- Collects the current of the last three cells in a drone's battery pack and passes it to the plus lead.
- Datum: the middle cell's axis and the cells' top; y points to the pack's near end.
- Cells at x = 0 and ±21.72 mm, with plus caps 9 mm across. The part must connect all three.
- The shoulder round each cap belongs to the cell's negative can, and this part would short the cell if it touched it. A self-adhesive insulating ring, 20 mm outside, 11.5 mm inside and 0.3 mm thick, covers each shoulder, level with the cap. All three rings must be on before this part is laid down.
- The pack's end wall is 10.85 mm from the cells' axes.
- An insulating card 0.5 mm thick covers the cells and this part's joints to them. The leads run above it.
- Plus lead: 6.3 mm thick, at x = 7.2. A balance lead, 1.2 mm thick, joins at x = 14. The minus lead, also 6.3 mm thick, runs along x = 0 and must not be touched.
- 90 A lasting, 180 A for 10 s.
- No soldering heat may reach a cell.
- 10,000 a year.

Thick leads need a lot of soldering heat, and the cells allow none. So the part has a tab that takes both leads on the bench. The strip is welded to the cells afterwards, and the tab is folded over the card.

It is stamped from 0.3 mm copper strip with a nickel face, thin enough to spot-weld and to fold by hand. The welded part is 56 × 14 mm. A slit of 7 × 1 mm over each cap sends the weld current through the cell's end and not straight across the strip.

The tab is 16 mm wide and centred at x = 12.5 mm. It reaches both leads and stays 1.3 mm from the minus lead. At 90 A its 4.8 mm² loses about 0.35 W over 12 mm. The fold's axis is 9.7 mm out, so the bend ends at 10.3 mm, inside the end wall. It leaves 0.6 mm between the layers for the 0.5 mm card.

The model, in FreeCAD:

```python
"""Plus terminal. Its tab lies to one side, clear of the minus lead."""

import FreeCAD as App
import Part
from FreeCAD import Vector

CELL_D = 21.7
PARALLEL = 3
LINK_T = 0.3
CELL_PITCH_X = CELL_D + 0.02
LINK_W = 56
LINK_MARGIN = 7
TAB_W = 16
TAB_L = 13.5
TAB_FOLD = 9.7
TAB_GAP = 0.6
PLUS_TAB_X = 12.5


def slot(x, length, width):
    """A round-ended slot along x, centred at x, as deep as the strip."""
    r = width / 2
    c = length / 2 - r
    wire = Part.Wire([
        Part.LineSegment(Vector(x - c, -r, 0), Vector(x + c, -r, 0)).toShape(),
        Part.Arc(Vector(x + c, -r, 0), Vector(x + c + r, 0, 0), Vector(x + c, r, 0)).toShape(),
        Part.LineSegment(Vector(x + c, r, 0), Vector(x - c, r, 0)).toShape(),
        Part.Arc(Vector(x - c, r, 0), Vector(x - c - r, 0, 0), Vector(x - c, -r, 0)).toShape(),
    ])
    return Part.Face(wire).extrude(Vector(0, 0, LINK_T))


def terminal_blank(tab_x, end, reach):
    """The flat strip for the front (-1) or rear (1) end of the string, with a tab that reaches so far out from the row's middle."""
    strip = Part.makeBox(LINK_W, 2 * LINK_MARGIN, LINK_T, Vector(-LINK_W / 2, -LINK_MARGIN, 0))
    corners = [e for e in strip.Edges if e.BoundBox.ZLength > LINK_T / 2]
    strip = strip.makeFillet(5, corners)
    tab_y = min(end * LINK_MARGIN, end * reach)
    tab = Part.makeBox(TAB_W, reach - LINK_MARGIN, LINK_T, Vector(tab_x - TAB_W / 2, tab_y, 0))
    strip = strip.fuse(tab).removeSplitter()
    for i in range(PARALLEL):
        strip = strip.cut(slot((i - (PARALLEL - 1) / 2) * CELL_PITCH_X, 7, 1))
    return strip


tab_x = PLUS_TAB_X
end = 1

low, high = LINK_T / 2, 1.5 * LINK_T + TAB_GAP
middle = (low + high) / 2
inner = TAB_GAP / 2
outer = inner + LINK_T


def point(y, z):
    """A point of the fold's profile, on the tab's low-x side."""
    return Vector(tab_x - TAB_W / 2, end * y, z)


tip = TAB_FOLD - TAB_L
profile = Part.Wire([
    Part.Arc(point(TAB_FOLD, middle - outer), point(TAB_FOLD + outer, middle), point(TAB_FOLD, middle + outer)).toShape(),
    Part.LineSegment(point(TAB_FOLD, middle + outer), point(tip, middle + outer)).toShape(),
    Part.LineSegment(point(tip, middle + outer), point(tip, middle + inner)).toShape(),
    Part.LineSegment(point(tip, middle + inner), point(TAB_FOLD, middle + inner)).toShape(),
    Part.Arc(point(TAB_FOLD, middle + inner), point(TAB_FOLD + inner, middle), point(TAB_FOLD, middle - inner)).toShape(),
    Part.LineSegment(point(TAB_FOLD, middle - inner), point(TAB_FOLD, middle - outer)).toShape(),
])
fold = Part.Face(profile).extrude(Vector(TAB_W, 0, 0))

result = terminal_blank(tab_x, end, TAB_FOLD).fuse(fold).removeSplitter()
Part.show(result)
```
